In a band saw's gearbox this shaft takes the torque of a worm wheel, 40 mm in pitch diameter, out through the oil seal to the wheel that drives the band. Along its axis from the outer face of the outer bearing, positive into the box, lie the band wheel's hub with a 20 mm bore and a 6 mm key at -19.5 to -1, a 1 mm shim, the locating bearing 20 x 47 x 14 mm at 0 to 14, a 20 mm lip seal at 19.5 to 26.5, a floating bearing 15 x 35 x 11 mm at 27 to 38, the worm wheel's hub with a 15 mm bore and a 5 mm key at 39 to 71, its teeth centred at 52, and the box's lid at 80.6. It turns at 47 to 117 rpm with up to 34 N·m, the band pulls with 1600 N at -16, oil lies on one side and dust on the other, and 2,000 are needed yearly.

The shaft goes in from the band's side, through a seal already in place, so behind its collar the diameters only fall: 26, 20, 15 mm. The edge of the 20 mm step is chamfered to lead into the seal's lip.

It is turned from C45, and all seats are ground between centres so that bearings and seal run true. The M6 thread takes away the centre at its end, so it is drilled and cut after grinding. Both loads keep their direction while the shaft turns, so the inner rings are pressed on, at 20.01 and 15.01 mm. The hubs slide on at 19.99 and 14.99 mm.

The collar is 4 mm wide and locates the outer bearing. An M6 thread in the end draws hub, shim and inner ring against it; the shaft stops 0.5 mm inside the hub so that the hub is clamped. Two circlips hold the worm wheel.

The 15 mm part is loaded most under the floating bearing, 19.5 mm from the teeth. Torsion there is 34,000/663 = 51 MPa. The tooth force of 34/0.02 = 1700 N, or 1800 N with flanks at 20°, bends it by 1800 x 19.5/332 = 106 MPa. Together that is about 140 MPa, and C45 yields above 300.

The bending reverses at every turn, though, so fatigue decides, and ground C45 bears about 250 MPa of it. In the circlip groove beside the bearing, 14 mm from the teeth, it is 1800 x 14/287 = 88 MPa, which the notch about doubles to 176. At the step from 20 to 15 mm it is up to 106 MPa, and a corner with a radius of 0.5 mm raises that about 1.8 times, to 190. A sharp corner is a worse notch, and can come near the factor of 250/106 = 2.4 at which the shaft breaks in time. So this corner has the radius of 0.5 mm, which clears the bearing's own 0.6 mm.

CAD program (build123d, mm):

```python
"""Output shaft. z points into the box, and z = 0 lies 28 mm inward from the outer face of the outer bearing."""

from math import asin, cos, degrees, radians, sin
from build123d import *

X, Y, Z = Vector(1, 0, 0), Vector(0, 1, 0), Vector(0, 0, 1)
CUT = Mode.SUBTRACT
GEAR_HUB = (11, 43)
SHAFT_D = 15
WHEEL_BORE = 20
WHEEL_B = 14
WHEEL_COLLAR = 26
K6 = 0.01
OUTPUT_BEARINGS = (-28, -1)
OUTPUT_SEAL = -8.5
HUB_END = -47.5
OUTPUT_END = HUB_END + 0.5
OUTPUT_CLIPS = (GEAR_HUB[0] - 1, GEAR_HUB[1])
OUTPUT_COLLAR = (OUTPUT_BEARINGS[0] + WHEEL_B, OUTPUT_SEAL - 1.5)
WHEEL_KEY_L, GEAR_KEY_L, COLLAR_D = 18, 28, 19
OUTPUT_KEY_SEATS = [(WHEEL_BORE, OUTPUT_END + WHEEL_KEY_L / 2 - 2, WHEEL_KEY_L + 4), (SHAFT_D, sum(GEAR_HUB) / 2, GEAR_KEY_L)]  # shaft, middle and length; the first is open
OUTPUT_SEATS = [(WHEEL_BORE - 0.01, OUTPUT_BEARINGS[0]), (WHEEL_BORE + K6, OUTPUT_COLLAR[0]), (WHEEL_COLLAR, OUTPUT_COLLAR[1]), (WHEEL_BORE, OUTPUT_BEARINGS[1]),
                (SHAFT_D + K6, OUTPUT_CLIPS[0]), (SHAFT_D - 0.01, OUTPUT_CLIPS[1] + 4)]  # diameter and end of each step
WHEEL_TAP = 14
PITCH = {3: 0.5, 4: 0.7, 5: 0.8, 6: 1, 8: 1.25, 10: 1.5, 12: 1.75}
CORE = {3: 2.5, 4: 3.3, 5: 4.2, 6: 5, 8: 6.8, 10: 8.5}
CENTRE_HOLE = 4  # across its 60 degree cone
CLIP_D, CLIP_W = 14.3, 1.1  # groove for DIN 471
KEY_W = {14: 5, 15: 5, 20: 6}
KEY_SINK = {14: 3, 15: 3, 20: 3.5}


def aim(at, way, across=None):
    """The place at a point whose z axis points along way."""
    way = Vector(way).normalized()
    return Plane(at, across or (Y.cross(way) if abs(way.Y) < 0.9 else way.cross(Z) * way.Y), way).location


def polar(r, angle, z=0):
    return Vector(r * cos(radians(angle)), r * sin(radians(angle)), z)


def point(frame, x=0, y=0, z=0):
    return (frame * Pos(x, y, z)).position


def way_of(frame, way=Z):
    return point(frame, *way) - frame.position


def outline(*corners):
    """A sketch through corners (x, y) or (x, y, radius)."""
    area = sum(a[0] * b[1] - b[0] * a[1] for a, b in zip(corners, corners[1:] + corners[:1]))
    with BuildSketch(mode=Mode.PRIVATE) as sketch:
        Polygon(*[c[:2] for c in corners[:: 1 if area > 0 else -1]], align=None)
        for corner in corners:
            if len(corner) == 3 and corner[2]:
                fillet(sketch.vertices().sort_by_distance((*corner[:2], 0))[0], corner[2])
    return sketch.sketch


def oblong(xs, ys, r=0):
    return outline((xs[0], ys[0], r), (xs[1], ys[0], r), (xs[1], ys[1], r), (xs[0], ys[1], r))


def two_rounds(r0, r1, span):
    """A sketch round two circles on the x axis and their tangents."""
    a = 90 - degrees(asin((r0 - r1) / span))
    with BuildSketch(mode=Mode.PRIVATE) as sketch:
        with BuildLine():
            near = ThreePointArc(polar(r0, a), (-r0, 0), polar(r0, -a))
            far = ThreePointArc(X * span + polar(r1, -a), (span + r1, 0), X * span + polar(r1, a))
            Line(near @ 1, far @ 0)
            Line(far @ 1, near @ 0)
        make_face()
    return sketch.sketch


def slot(width, xs):
    return Pos(xs[0], 0) * two_rounds(width / 2, width / 2, xs[1] - xs[0])


def prism(sketch, zs, mode=Mode.ADD, on=Location(), taper=0):
    """Extrudes a sketch from one height to another in the frame on."""
    extrude(on * Pos(0, 0, zs[0]) * sketch, abs(zs[1] - zs[0]), way_of(on) * (1 if zs[1] > zs[0] else -1), taper=taper, mode=mode)


def boss(d, at, way, length, mode=Mode.ADD, on=Location(), tip=None):
    with Locations(on * aim(at, way)):
        if tip is None:
            Cylinder(d / 2, length, align=(Align.CENTER, Align.CENTER, Align.MIN), mode=mode)
        else:
            Cone(d / 2, tip / 2, length, align=(Align.CENTER, Align.CENTER, Align.MIN), mode=mode)


def bore(d, at, way, depth, on=Location(), tip=None):
    boss(d, at, way, depth, CUT, on, tip)


def tapped(d, at, way, depth, on=Location()):
    """A blind thread with its core hole three pitches deeper."""
    bore(d, at, way, depth, on)
    bore(CORE[d], at, way, depth + 3 * PITCH[d], on)


def turned(*corners, mode=Mode.ADD):
    """Revolves corners (r, z) or (r, z, radius) about z."""
    revolve(Plane.XZ * outline(*corners), Axis.Z, mode=mode)


def stepped(start, *steps, lead=0.5):
    """A shaft along z of steps (diameter, end), chamfered at both ends."""
    corners, z = [], start
    for d, end in steps:
        corners, z = corners + [(d / 2, z), (d / 2, end)], end
    first, last = corners[0][0], corners[-1][0]
    turned((0, start), (first - lead, start), (first, start + lead), *corners[1:-1], (last, z - lead), (last - lead, z), (0, z))


def key_place(d, z):
    return aim((d / 2 - KEY_SINK[d], 0, z), X, Z)


def key_outline(d, length):
    return slot(KEY_W[d], ((KEY_W[d] - length) / 2, (length - KEY_W[d]) / 2))


def key_seat(d, z, length):
    prism(key_outline(d, length), (0, KEY_W[d]), CUT, key_place(d, z))


def with_stock(seats, stock):
    """The steps of a shaft before its seats are ground."""
    return [(round(d) + 2 * stock if stock and d not in (COLLAR_D, WHEEL_COLLAR) else d, end) for d, end in seats]


def centre_holes(shaft):
    box = shaft.bounding_box()
    for end, way in ((box.min.Z, Z), (box.max.Z, -Z)):
        bore(CENTRE_HOLE, (0, 0, end), way, CENTRE_HOLE * cos(radians(30)), tip=0)


def output_shaft_blank(stock=0):
    with BuildPart() as shaft:
        stepped(OUTPUT_END, *with_stock(OUTPUT_SEATS, stock), lead=0.5 + stock)
        shoulder = shaft.faces().filter_by(Plane.XY).sort_by_distance((0, 0, OUTPUT_BEARINGS[1]))[0]
        chamfer(shoulder.outer_wire().edges(), 0.5 + stock)  # leads into the seal's lip
        corner = shaft.edges().filter_by(GeomType.CIRCLE).sort_by_distance((0, 0, OUTPUT_BEARINGS[1]))[0]
        fillet(corner, 0.5)  # eases the notch, and clears the bearing's corner of 0.6
        for z in OUTPUT_CLIPS:
            clip_groove(z)
    return shaft.part


def clip_flanks(z):
    return z + (1 - CLIP_W) / 2, z + (1 + CLIP_W) / 2


def clip_groove(z):
    revolve(Plane.XZ * oblong((CLIP_D / 2, SHAFT_D), clip_flanks(z)), Axis.Z, mode=CUT)


with BuildPart() as shaft:
    add(output_shaft_blank())
    centre_holes(shaft.part)
    tapped(6, (0, 0, OUTPUT_END), Z, WHEEL_TAP)
    for sizes in OUTPUT_KEY_SEATS:
        key_seat(*sizes)

result = shaft.part
```
